One side wall of a vehicle's IP54 control cabinet, 30 a year, carries the ventilation and the hand controls. From the lower front corner of its flat, the rear wall joins at 520 mm, and from 925 mm up the side must curve inward at 85 mm outside radius to meet the roof; the front wall's upright edge has the same radius. At the rear, a pressed ball corner of that radius is welded to the end of the curve, above the rear wall. Two filter fans need 177 mm square openings centred at (140, 130) and (380, 130), each with four M4 screws, 120 mm apart across and 190.5 up. Controls with 22 mm stems sit at (260, 265), (130, 470), (260, 470), (390, 470), (130, 570) and (390, 570), the middle one at 470 being a main switch with four M5 screws 68 mm apart. A charging socket of 89 × 43 mm, with M5 screws 110 apart, goes in at (260, 660).

With two large openings and six controls in one wall, every cut has to be made while the sheet is flat. I cut it by laser from 2 mm DC01 and then roll the top edge to 85 mm outside radius, so side and curve are one piece and the only weld along the shoulder is the one to the roof.

At the front this curve crosses the upright curve of the front wall. The roll runs on there and is cut to a mitre, which gives one clean seam to weld and dress before powder coating. At the rear it ends square.

The fans sit low, where cool air enters, with 63 mm of sheet left between their openings. Stems get 22.3 mm holes, and the socket a 90 × 44 mm cut-out, so its gasket lies on flat metal. All screw holes are plain, because the bought units bring their own threads.

The model, in CadQuery:

```python
"""Cabinet far side, in the vehicle's coordinates: the lower front corner of its flat lies at (705, 710, 550), x runs to the rear, z up, and the outside looks to +y."""

import math
import cadquery as cq

CLEAR = {3: 3.4, 4: 4.5, 5: 5.5, 6: 6.6, 8: 9, 10: 11, 12: 13.5, 16: 17.5}  # ISO 273, medium

DECK_Z = 550
SKIRT_X, SKIRT_Y, SKIRT_R, SHEET = 1310, 710, 85, 2
STRAIGHT = SKIRT_X - SKIRT_R
STOP_HOLE = 22.3
CAB_FRONT, CAB_TOP = 620, 1560
CAB_MID, CAB_IN = (CAB_FRONT + SKIRT_X) / 2, SKIRT_R - SHEET
CAB_X0, CAB_Y, CAB_EAVE = CAB_FRONT + SKIRT_R, SKIRT_Y - SKIRT_R, CAB_TOP - SKIRT_R  # where the flats end

# places on the wall: x from the middle of the cabinet, and z
SWITCH_WALL = cq.Workplane("XZ", origin=(CAB_MID, SKIRT_Y, 0))
STOP_SIDE = (0, 815)
MAIN_SWITCH_AT, RESET_AT, KEY_AT = (0, 1020), (-130, 1020), (130, 1020)
MODE_AT, TOW_AT, INLET_AT = (-130, 1120), (130, 1120), (0, 1210)
INLET, INLET_SCREWS = (45, 22), [(-55, 0), (55, 0)]  # half the cut-out of the charge socket
MAIN_SWITCH_SCREWS = [(x, z) for x in (-34, 34) for z in (-34, 34)]
FILTER = 204
FILTER_CUT = 177
FANS = [(-120, 680), (120, 680)]
FILTER_SCREWS = [(i * 60, j * (FILTER + FILTER_CUT) / 4) for i in (-1, 1) for j in (-1, 1)]


def around(place, points):
    return [(place[0] + x, place[1] + z) for x, z in points]


def drilled(points, diameter):
    return SWITCH_WALL.pushPoints(points).circle(diameter / 2).extrude(SHEET)


def opening(points, width, height, r):
    return SWITCH_WALL.pushPoints(points).rect(width, height).extrude(SHEET).edges("|Y").fillet(r)


def mitred_roll():
    """A quarter roll along the eave; at the top it reaches one radius further, to meet the roll that crosses it."""
    front = CAB_X0 - CAB_IN - 10
    middle = CAB_IN * math.sqrt(0.5)
    roll = (
        cq.Workplane("YZ", origin=(front, CAB_Y, CAB_EAVE))
        .lineTo(CAB_IN, 0)
        .threePointArc((middle, middle), (0, CAB_IN))
        .close()
        .extrude(STRAIGHT - front)
    )
    mitre = (
        cq.Workplane("XZ", origin=(CAB_X0, CAB_Y, CAB_EAVE))
        .polyline([(10, -10), (-100, 100), (-100, -10)])
        .close()
        .extrude(100, both=True)
    )
    return cq.Workplane(obj=roll.cut(mitre).faces("%CYLINDER").val().thicken(SHEET))


wall = (
    cq.Workplane("XY")
    .box(STRAIGHT - CAB_X0, SHEET, CAB_EAVE - DECK_Z, centered=False)
    .translate((CAB_X0, SKIRT_Y - SHEET, DECK_Z))
    .union(mitred_roll())
)

wall = wall.cut(opening(FANS, FILTER_CUT, FILTER_CUT, 3))
for fan in FANS:
    wall = wall.cut(drilled(around(fan, FILTER_SCREWS), CLEAR[4]))

wall = (
    wall.cut(drilled([STOP_SIDE, MAIN_SWITCH_AT, RESET_AT, KEY_AT, MODE_AT, TOW_AT], STOP_HOLE))
    .cut(opening([INLET_AT], 2 * INLET[0], 2 * INLET[1], 3))
    .cut(drilled(around(INLET_AT, INLET_SCREWS), CLEAR[5]))
    .cut(drilled(around(MAIN_SWITCH_AT, MAIN_SWITCH_SCREWS), CLEAR[5]))
)

result = wall
```
